- Centres a light spray boom on its driven hub, lets it give way when it hits a post, and brings it back from either side.
- Datum: the top of the hub's flange, on the swing axis.
- A neck of 15 mm diameter stands on the flange; a retaining ring closes it 31 mm up.
- Two upright pins of 5 mm span that height: the hub's at 13.5 mm from the axis, the boom's at 26 mm. With the boom centred they lie on one radius.
- Travel of the boom's pin: 75° one way, 90° the other.
- Moment: no movement below 0.3 N·m, since the boom's weight on a bank gives 0.2. At most 2 N·m at either end, because the drive slips at 3.
- Rain and lawn chemicals.
- 10 a year.

One spring can work both ways if its two legs clasp both pins from opposite sides: whichever pin moves, it takes one leg along, and the coil winds tighter.

The wire is 2.5 mm stainless 301, wound right-handed. On the pins it makes nine coils of 19 mm mean diameter. The rate is 185,000 x 2.5⁴/(64 x 19 x 9) = 660 N·mm per radian. Fitted with 40° of winding it holds 0.46 N·m. At the far end, 130° in all, it gives 1.5 N·m and a bending stress of 32 x 1,500/(π x 2.5³) = 980 MPa, about 60% of such wire's strength.

Wound that far, the coil's inside still measures at least 15.7 mm, free of the 15 mm neck. A pitch of 3 mm leaves 0.5 mm between coils, so they don't rub, and the coil is about 29.5 mm high.

A knee of 4 mm radius turns each end outward. The straight legs are 18 mm long and reach past the outer pin.

The program draws the spring relaxed, as it is coiled. Coiled to its fitted shape, with its legs parallel against the pins, it would hold nothing at the centre, where 0.3 N·m is needed. So it has 40° less winding, which gives 8.9 coils of 19.2 mm mean diameter and legs that spread 40° apart, the upper one clockwise of the lower as seen from above. To fit it, the legs are turned back by a little over 40°, until they pass over the pins.

The part in build123d (millimetres):

```python
"""Left boom spring, drawn relaxed: its upper leg stands 40 degrees clockwise of the lower one, seen from above. Fitted, it has 40 degrees more winding, and its legs are parallel."""

import math
from build123d import *

DOWEL_D = 5
WIRE_D = 2.5
COIL_R = 9.5
COIL_PITCH = 3
COILS = 9
KNEE_R = 4
LEG_L = 18
PRELOAD = 40  # degrees of winding that the pins hold; coils, radius and pitch above are as fitted
DOG_PIN_R = COIL_R + KNEE_R


def polar(r, angle):
    return r * math.cos(math.radians(angle)), r * math.sin(math.radians(angle))


COIL_START = math.degrees(math.asin((KNEE_R - (WIRE_D + DOWEL_D) / 2) / DOG_PIN_R))
COIL_END, COIL_Z, KNEE_ANGLE = 360 * COILS - COIL_START, COIL_PITCH / 2, 90 - COIL_START
UNWOUND = (COIL_END - COIL_START) / (COIL_END - COIL_START - PRELOAD)
FREE_R, FREE_PITCH = COIL_R * UNWOUND, COIL_PITCH * UNWOUND  # relaxed: the same wire and height in less winding


def spring_path(hand):
    """From the lower leg's tip, with z = 0 on the hub's flange; hand is 1 for a right-hand coil. Both knees run into the coil's lead without a kink."""
    inward, ahead = polar(KNEE_R, KNEE_ANGLE)
    with BuildLine():
        coil = Helix(FREE_PITCH, COIL_PITCH * (COIL_END - COIL_START) / 360, FREE_R, (0, 0, COIL_Z), lefthand=hand < 0)
        low, high = (end + way * ahead + Vector(end.X, end.Y) / FREE_R * (KNEE_R - inward) for end, way in ((coil @ 0, -(coil % 0)), (coil @ 1, coil % 1)))
        lower_knee = TangentArc(coil @ 0, low, tangent=-(coil % 0))
        upper_knee = TangentArc(coil @ 1, high, tangent=coil % 1)
        lower_leg = Line(low + (lower_knee % 1) * LEG_L, low)
        upper_leg = Line(high, high + (upper_knee % 1) * LEG_L)
    return Wire([lower_leg, lower_knee, coil, upper_knee, upper_leg])


hand = 1

path = spring_path(hand)
with BuildPart() as spring:
    with BuildSketch(Plane(path @ 0, z_dir=path % 0)):
        Circle(WIRE_D / 2)
    sweep(path=path, is_frenet=True)

result = spring.part
```
